Ten tines hang under a horizontal tube, 80 wide and 40 high, and try to twist it; an upright 80 × 40 tube with a 4 mm wall stands on each of its ends. This piece has to carry the twist, 0.75 kN m at each end on every pick, from the tube into the upright, whose 80 mm inner face is flush with the tube's two long sides in plan. Rollers and goods already stacked come close underneath, so nothing may reach below the tube's underside; ahead of the tube a fixed post comes within 55 mm. Two are used in each gripper, 600 a year.

Welded only on top of the tube, the upright would pull on one thin wall and flex it. The gusset reaches round the tube instead: it is a 6 mm plate with an 82 × 40 notch, welded to the top and both sides, so three walls share the twist.

A notch exactly 80 wide wouldn't go over many of the tubes: a rolled tube of 80 may measure 80.8, and its sides may bulge by 0.5 each, which makes 81.8. So the notch is 82 wide, which leaves 1 mm on each side of a tube of 80; the welds close the gap.

Above the tube it laps the upright's inner face for 120 mm. Over that height 0.75 kN m is a couple of about 6 kN. It tapers to 24 mm at the top, so that the stiffness fades out and doesn't end at one hard line.

The leg ahead of the tube is 24 mm wide, which with the gap of 1 leaves 30 to the fixed post, and the one behind is 14. Both end level with the tube's underside. The outline is one laser cut in S235, with no bends.

CAD program (FreeCAD, mm):

```python
"""Foot gusset. Laps a fork post's inner face and reaches round the tine beam, so that the beam's twist goes into the post through three of its walls.

Drawn in side view from the centre of the gripper's mounting flange: y runs up, and x backward, away from the tines' tips.
The beam's underside is at y = -725 and its front at x = 645."""

import FreeCAD as App
import Part
from FreeCAD import Vector

FORK_X = 645
FORK_W = 80
TINE_Z = -725
TINE_BEAM_H = 40
FOOT_GUSSET_H = 120
GUSSET_T = 6
GUSSET_RIM = 15
NOTCH_GAP = 1  # on each side of the beam: a rolled tube of 80 may measure 81.8 over its bulged sides


def polygon(points):
    return Part.Face(Part.makePolygon([Vector(x, y, 0) for x, y in points + points[:1]]))


def make_plate(outline, thickness):
    """A cut plate on z = 0."""
    return outline.extrude(Vector(0, 0, thickness))


back, top, middle = FORK_X + FORK_W, TINE_Z + TINE_BEAM_H, FORK_X + FORK_W / 2

result = make_plate(polygon([(FORK_X - 25, top), (FORK_X - 25, TINE_Z), (FORK_X - NOTCH_GAP, TINE_Z), (FORK_X - NOTCH_GAP, top), (back + NOTCH_GAP, top), (back + NOTCH_GAP, TINE_Z), (back + GUSSET_RIM, TINE_Z), (back + GUSSET_RIM, top),
                             (middle + 12, top + FOOT_GUSSET_H), (middle - 12, top + FOOT_GUSSET_H)]), GUSSET_T)
Part.show(result)
```
